Two legs of a welded robot stand, both 100 × 100 mm square steel tube with 8 mm corner radii, stand 410 mm apart between centres. This piece ties them together so that the stand doesn't sway when the arm starts and stops. It is welded to the legs' facing sides all round, which closes both its ends, and carries about 300 N m of bending there. The stand is painted afterwards and works indoors. With four to a stand, 1,600 are used each year.

Between the legs' faces there are 410 − 100 = 310 mm, so that is the length, cut square at both ends. Square tube of S235 needs only a saw, and its flat ends meet flat leg faces without shaping.

The section is 80 × 80 × 4 mm. Being 20 mm narrower than the leg, it leaves room for a weld on the inner side. On the outer side it lies 4 mm in from the leg's face, and the weld fills the gap of up to 1 mm at the leg's rounded corner. Its section modulus is about 28,000 mm³, so 300 N m gives some 11 MPa. The size is chosen for stiffness and weld length, not for strength.

Welding closes both ends. A 5 mm hole in the middle of one face lets the heated air out; without it, the pressure would blow through the last of the weld.

The part in build123d (millimetres):

```python
"""Short rail."""

import math
from typing import NamedTuple
from build123d import *

STOCK = 3  # left on castings for machining
DRILL_POINT = 140
WAYS = {"+X": ((0, 1, 0), (1, 0, 0)), "-X": ((0, -1, 0), (-1, 0, 0)), "+Y": ((1, 0, 0), (0, 1, 0)),
        "-Y": ((1, 0, 0), (0, -1, 0)), "+Z": ((1, 0, 0), (0, 0, 1)), "-Z": ((1, 0, 0), (0, 0, -1))}
HERE = Location()
CENTRE = [(0, 0)]


def on(way, x=0, y=0, z=0):
    """A sketch plane through a point, looking that way."""
    return Location(Plane((x, y, z), *WAYS[way]))


def polar(r, angle, x=0, y=0):
    return x + r * math.cos(math.radians(angle)), y + r * math.sin(math.radians(angle))


def arcs(outline):
    """Start, middle and end of the arc at each circle of an outline."""
    normals = [math.degrees(math.atan2(b[1] - a[1], b[0] - a[0]) - math.acos((a[2] - b[2]) / math.dist(a[:2], b[:2])))
               for a, b in zip(outline, outline[1:] + outline[:1])]
    found = []
    for (x, y, r), before, after in zip(outline, normals[-1:] + normals, normals):
        turn = (after - before) % 360 - (360 if r < 0 else 0)
        found.append([polar(r, before + turn * k / 2, x, y) for k in range(3)])
    return found


class Holes(NamedTuple):
    """Holes into the face at `at`. kind: "drill", "flat" (counterbore, spot face) or "ream"; sink: a countersink's diameter."""
    at: Location
    points: list
    d: float
    depth: float
    kind: str = "drill"
    tap: float = 0
    thread: float = 0
    sink: float = 0
    pitch: float = 0


LEG, RAIL, TUBE_WALL, TUBE_R = 100, 80, 4, 8
LEG_Y = 205
SHORT_RAIL = 2 * LEG_Y - LEG
RAIL_VENT = Holes(on("-Y", y=-RAIL / 2), CENTRE, 5, TUBE_WALL + 1)


def sketch(outline):
    """The face inside an outline."""
    with BuildSketch(mode=Mode.PRIVATE) as face:
        if len(outline) == 1:
            with Locations(outline[0][:2]):
                Circle(outline[0][2])
        else:
            bends = arcs(outline)
            with BuildLine():
                for bend, following in zip(bends, bends[1:] + bends[:1]):
                    ThreePointArc(*bend)
                    Line(bend[2], following[0])
            make_face()
    return face.sketch


def figure(points, soften):
    """A polygon; a corner with a third number is chamfered or filleted by so much."""
    with BuildSketch(mode=Mode.PRIVATE) as face:
        Polygon(*[p[:2] for p in points], align=None)
        for x, y, size in (p for p in points if len(p) == 3):
            soften(face.vertices().sort_by_distance((x, y, 0))[0], size)
    return face.sketch


def pad(at, outline, height, taper=0, edge=0, mode=Mode.ADD):
    """Extrudes an outline from the plane `at`, with draft and a rounded far edge."""
    with BuildPart(mode=Mode.PRIVATE) as block:
        extrude(sketch(outline) if isinstance(outline, list) else outline, height, dir=(0, 0, 1))
        if taper:
            draft(block.faces().filter_by(Plane.XY, reverse=True), Plane.XY, taper)
        if edge:
            fillet(block.faces().filter_by(Plane.XY).sort_by(Axis.Z)[-1].edges(), edge)
    add(block.part.moved(at), mode=mode)


def pocket(at, outline, height, taper=0, edge=0):
    pad(at, outline, height, taper, edge, Mode.SUBTRACT)


def spin(section, at=HERE, soften=chamfer, mode=Mode.ADD):
    """Revolves a half section about the z axis of `at`."""
    with BuildPart(mode=Mode.PRIVATE) as body:
        revolve(Plane.XZ * figure(section, soften), Axis.Z)
    add(body.part.moved(at), mode=mode)


def machine(work):
    """Cuts faces, bores and hole patterns."""
    for f in work:
        if isinstance(f, Holes):
            r = f.d / 2
            point = r / math.tan(math.radians(DRILL_POINT / 2)) if f.kind == "drill" else 0
            mouth = [(r, -f.thread), (f.tap / 2, -f.thread), (f.tap / 2, 0)] if f.tap else [(r, r - f.sink / 2), (f.sink / 2, 0)] if f.sink else [(r, 0)]
            with BuildPart(mode=Mode.PRIVATE) as hole:
                spin([(0, -f.depth - point), (r, -f.depth), *mouth, (0, 0)])
            with Locations(*[f.at * Pos(*p) for p in f.points]):
                add(hole.part, mode=Mode.SUBTRACT)
            continue
        x, y, r = f.outline[0]
        if len(f.outline) == 1:
            inner = r - f.band if f.band else 0
            mouth = [(r, f.height - f.lead), (r + f.lead, f.height), (r + f.lead, f.height + STOCK)] if f.lead else [(r, f.height)]
            spin([(inner, 0), (r, 0), *mouth, (inner, mouth[-1][1])], f.at * Pos(x, y), mode=Mode.SUBTRACT)
        else:
            pocket(f.at, f.outline, f.height)


size = RAIL
length = SHORT_RAIL
work = [RAIL_VENT]

with BuildPart() as tube:
    with BuildSketch():
        RectangleRounded(size, size, TUBE_R)
        RectangleRounded(size - 2 * TUBE_WALL, size - 2 * TUBE_WALL, TUBE_R - TUBE_WALL, mode=Mode.SUBTRACT)
    extrude(amount=length / 2, both=True)
    machine(work)

result = tube.part
```
